For a toy drone's rotor we need the spindle. Take the top face of the upper bush as zero, up positive, in mm.

Two sintered bronze bushes, bored 1.5, span 0 to −2.5 and −5.4 to −7.9. The plastic gear sits on the upper one and has a blind bore 1.30 across and 4.5 deep, open at 0, into which the spindle is pressed; the bore's mouth is flared, from 1.56 across at 0 to 1.30 at 0.3. An E-clip, DIN 6799 size 1.2, 0.3 thick, goes on from the side below the lower bush and must leave 0.25 end play.

Gear and spindle are joined on the bench, then dropped through the bushes from above. The gear turns the propeller directly, so the spindle carries no drive torque. It does carry 0.33 N of lift and 0.6 N sideways at 1.3, at up to 13,000 rpm. Annual quantity: 800,000.

Bending is slight: 0.6 N on a 2.6 mm overhang gives about 5 MPa at 1.46 mm diameter. Wear and straightness matter more, so I take stainless 420 wire. At 800,000 a year it is cold formed while soft, with groove and knurl rolled in rather than cut, then hardened, and ground on its running length.

The running length is 1.46 mm across, which leaves 0.04 mm of play in the bushes. Above zero it steps down to a 1.35 mm knurl, 4.5 mm long, which grips the 1.30 mm bore until it bottoms.

The clip's groove is 1.2 mm across and 0.34 mm wide. It holds the clip's upper face at −8.15, 0.25 mm under the lower bush. A 0.7 mm land below the groove carries the lift, and its end is bevelled to find the bushes. Overall length is 13.65 mm.

The model, in FreeCAD:

```python
"""Rotor shaft."""

import FreeCAD as App
import Part
from FreeCAD import Vector

WALL = 0.9  # thickness of the floor that the upper bush's flange lies on
SEAM_Z = 22  # underside of that floor, as a height in the drone
PLATE_TOP = SEAM_Z + WALL
TOWER_Z = 16
BUSH_FLANGE_H = 0.5
SHAFT_D, KNURL_D, KNURL_L = 1.46, 1.35, 4.5
CLIP_BORE = 1.2
CLIP_T = 0.3
CLIP_GROOVE_W = 0.34
CLIP_LAND = 0.7
END_PLAY = 0.25
GEAR_Z = PLATE_TOP + BUSH_FLANGE_H
SHAFT_Z = TOWER_Z - BUSH_FLANGE_H - END_PLAY


def turned(*points):
    """A body of revolution about z, from its (radius, height) outline."""
    outline = Part.makePolygon([Vector(r, 0, z) for r, z in points + points[:1]])
    return Part.Face(outline).revolve(Vector(0, 0, 0), Vector(0, 0, 1), 360)


def make_rotor_shaft():
    """It drops through the bushes with its gear on, and an E-clip in its groove bears the lift.

    Here z = 0 is the clip's upper face, 8.15 below the upper bush's top face; up is positive.
    """
    shoulder, radius, groove_z = GEAR_Z - SHAFT_Z, SHAFT_D / 2, -CLIP_T
    end = groove_z - CLIP_LAND
    shaft = turned(
        (0, end),
        (radius - 0.15, end),
        (radius, end + 0.2),
        (radius, shoulder - 0.1),
        (KNURL_D / 2, shoulder + 0.2),
        (KNURL_D / 2, shoulder + KNURL_L - 0.3),
        (KNURL_D / 2 - 0.15, shoulder + KNURL_L),
        (0, shoulder + KNURL_L),
    )
    groove = turned(
        (CLIP_BORE / 2, groove_z),
        (SHAFT_D, groove_z),
        (SHAFT_D, groove_z + CLIP_GROOVE_W),
        (CLIP_BORE / 2, groove_z + CLIP_GROOVE_W),
    )
    return shaft.cut(groove)


result = make_rotor_shaft()
Part.show(result)
```
